Behind a tracked vehicle's rear door, the crew finds the battery isolator, a control fuse and the charging socket. The small control electronics live just in front of them. One part holds all of these.

Datum: x forward from the vehicle's middle, y left, z up, in mm.

- Fittings face the rear at x -490, z 280: isolator (24 thread) at y 90, fuse (12 thread) at y 0, socket (24 thread) at y -90.
- Control board: four holes, 70 x 90 apart, about (-439, 0).
- Receiver, relay and converter at y -140, -82 and 125, each with two M4 holes 72 apart along x, about x -439.
- Supports: M6 threads at (-510, ±185) in a floor tray whose top is at z 185, and at (-377, ±185) in a crossmember whose top is at z 352.
- Electronics weigh under 1 kg. The isolator is turned by hand, and the vehicle shakes.
- 100 a year.

The two supports lie at different heights, with the fittings' plane between them. One sheet folded into a Z joins all three: a foot on the tray, an upright face at x -490, and a shelf forward to the crossmember.

It is 400 mm wide, to take the screws at ±185, and needs only two bends. Being held at top and bottom, the upright face can't rock when the isolator is turned.

The sheet is 3 mm 5052 aluminium, which folds well and stays bare inside the hull. All holes are laser cut flat: 24.2 and 12.2 mm for the fittings, 6.6 mm for the four fixing screws.

On the shelf, 5.4 mm holes take pressed-in M4 nuts and 4.2 mm holes take the board's pressed-in stand-offs. The units can then be screwed on from above, and the loaded panel goes into the hull as one.

CAD program (CadQuery, mm):

```python
"""Service panel. An upright panel behind the door, with a foot and a shelf"""

import cadquery as cq

SHEET = 2
TRAY_T = 3
REAR_MOUNTS = [(-333, 213), (-147, 282), (20, 248)]
FRONT_MOUNTS = [(68, 338), (341, 243), (460, 274)]
STANDOFF_TAIL = 28
FLOOR_Z = 140
TUBE_W = 20
TUBE_H = 40
POST_L = 170
CROSS_HOLE_Y = 185
POST_SIDE = dict(zip(REAR_MOUNTS + FRONT_MOUNTS, (-1, 1, 1, -1, -1, -1)))
POST_X = {at: at[0] + side * (STANDOFF_TAIL + TUBE_W) / 2 for at, side in POST_SIDE.items()}
FRAME_X, CROSS_TOP = sorted(set(POST_X.values())), FLOOR_Z + SHEET + TUBE_H
TRAY_X = (-522, FRAME_X[3] + TUBE_W / 2)
TRAY_TOP = CROSS_TOP + TRAY_T
WALL_X, FOOT_X, SHELF_Y, SHELF_Z, SHELF_CROSS_X = -490, -510, 200, CROSS_TOP + POST_L, FRAME_X[0] - TUBE_W
SERVICE_FITTINGS = {"Isolator": ((90, 280), 24), "Control fuse": ((0, 280), 12), "Charge socket": ((-90, 280), 24)}  # y and z, thread
BOARD_HOLES = (70, 90)
BOARD_X = -439
RECEIVER_AT, RELAY_AT, CONVERTER_AT, RADIO_HOLES = (BOARD_X, -140), (BOARD_X, -82), (BOARD_X, 125), 72
CLINCH = {4: (5.4, 7.9, 2), 5: (6.4, 8.7, 2), 6: (8.7, 11, 4)}  # shank, body, height
CLEAR = {3: 3.4, 4: 4.5, 5: 5.5, 6: 6.6, 8: 9, 10: 10.5, 16: 16.5}


def corners(w, h, x=0, y=0):
    return [(x + i * w / 2, y + j * h / 2) for i in (-1, 1) for j in (-1, 1)]


FOOT_SCREWS = [(FOOT_X, s * CROSS_HOLE_Y) for s in (-1, 1)]
SHELF_SCREWS = [(x + s * RADIO_HOLES / 2, y) for x, y in (RECEIVER_AT, RELAY_AT, CONVERTER_AT) for s in (-1, 1)]
BOARD_SCREWS = corners(*BOARD_HOLES, BOARD_X)

top, foot = SHELF_Z + TRAY_T, TRAY_TOP + TRAY_T
shelf_end = SHELF_CROSS_X + TUBE_W / 2

panel = (
    cq.Workplane("XZ")
    .polyline([
        (shelf_end, top),
        (WALL_X, top),
        (WALL_X, foot),
        (TRAY_X[0], foot),
        (TRAY_X[0], foot - TRAY_T),
        (WALL_X + TRAY_T, foot - TRAY_T),
        (WALL_X + TRAY_T, top - TRAY_T),
        (shelf_end, top - TRAY_T),
    ])
    .close()
    .extrude(SHELF_Y, both=True)
)

# bends, at an inside radius of the sheet's thickness
for x, z, r in (
    (WALL_X, top, 2 * TRAY_T),
    (WALL_X + TRAY_T, top - TRAY_T, TRAY_T),
    (WALL_X, foot, TRAY_T),
    (WALL_X + TRAY_T, foot - TRAY_T, 2 * TRAY_T),
):
    panel = panel.edges("|Y").edges(cq.selectors.NearestToPointSelector((x, 0, z))).fillet(r)

shelf_plane = cq.Workplane("XY", origin=(0, 0, top))
for holes, d in (([(SHELF_CROSS_X, s * CROSS_HOLE_Y) for s in (-1, 1)], CLEAR[6]), (SHELF_SCREWS, CLINCH[4][0]), (BOARD_SCREWS, 4.2)):
    panel = panel.copyWorkplane(shelf_plane).pushPoints(holes).hole(d, TRAY_T)

foot_plane = cq.Workplane("XY", origin=(0, 0, foot))
panel = panel.copyWorkplane(foot_plane).pushPoints(FOOT_SCREWS).hole(CLEAR[6], TRAY_T)

wall_plane = cq.Workplane("YZ", origin=(WALL_X + TRAY_T, 0, 0))
for at, d in SERVICE_FITTINGS.values():
    panel = panel.copyWorkplane(wall_plane).pushPoints([at]).hole(d + 0.2, TRAY_T)

result = panel
```
